A small photoelectric sensor has to sit clear of a lift's side plate. Its sheet bracket needs a post: the bracket's seat is 36 mm from the plate's face, parallel to it.

An M5 screw comes through the plate and reaches 10 mm beyond its face. Another M5 comes through the bracket from the opposite end, on the same axis, and reaches 9.5 mm in. A shield lies against the plate, with its edge 14 mm in front of that axis.

The sensor weighs 12 g and sits 64 mm in front of the axis. Allow for a 20 N knock on it, which must not turn the post. Quantity: 60 a year.

With one screw at each end, only friction stops the post from turning. The knock gives 20 × 0.064 = 1.3 N m. An M5 clamping with 3 kN at a friction of 0.15, about 5 mm from its axis, resists 2.2 N m. That needs a broad end face, so I choose a 14 mm square section. It still leaves 7 mm to the shield.

The square also gives a spanner two flats, so the fitter can hold the post level while tightening. A round post would slip.

It is milled from a sawn aluminium block, 36 mm long. Each end has a blind M5 thread a little over 11 mm deep. The two drillings do not meet, so neither screw can run into the other.

CAD program (OpenSCAD, mm):

```openscad
// Sensor stud, where it sits on the lift: the plate's face is y = -121, the bracket's seat y = -157, the screws' axis x = -62, z = 362. Front is +x, up is +z.

$fn = 96;
eps = 0.01;

// M5 thread
D = 5;
PITCH = 0.8;
CORE = 4.2;

EYE_T = 2.5;
SIDE_Y = [-121, -111];
ANGLE_Y = -157;
STUD_AT = [-62, 362];
STUD_SIDE = 14;

// Screws: [length, grip]
STUD_ON = [20, SIDE_Y[1] - SIDE_Y[0]];
ANGLE_ON = [12, EYE_T];

// Hole up along z from the face at z = 0.
module hole(d, depth) {
    translate([0, 0, -eps])
        cylinder(d = d, h = depth + eps);
}

// Blind tapped holes, drilled three pitches deeper than the thread.
module threads(depth) {
    hole(CORE, depth + 3 * PITCH);
    hole(D, depth);
}

module tapped(screw) {
    threads(screw[0] - screw[1] + 2 * PITCH);
}

difference() {
    translate([STUD_AT[0] - STUD_SIDE / 2, ANGLE_Y, STUD_AT[1] - STUD_SIDE / 2])
        cube([STUD_SIDE, SIDE_Y[0] - ANGLE_Y, STUD_SIDE]);

    translate([STUD_AT[0], SIDE_Y[0], STUD_AT[1]])
        rotate([90, 0, 0])
            tapped(STUD_ON);

    translate([STUD_AT[0], ANGLE_Y, STUD_AT[1]])
        rotate([-90, 0, 0])
            tapped(ANGLE_ON);
}
```
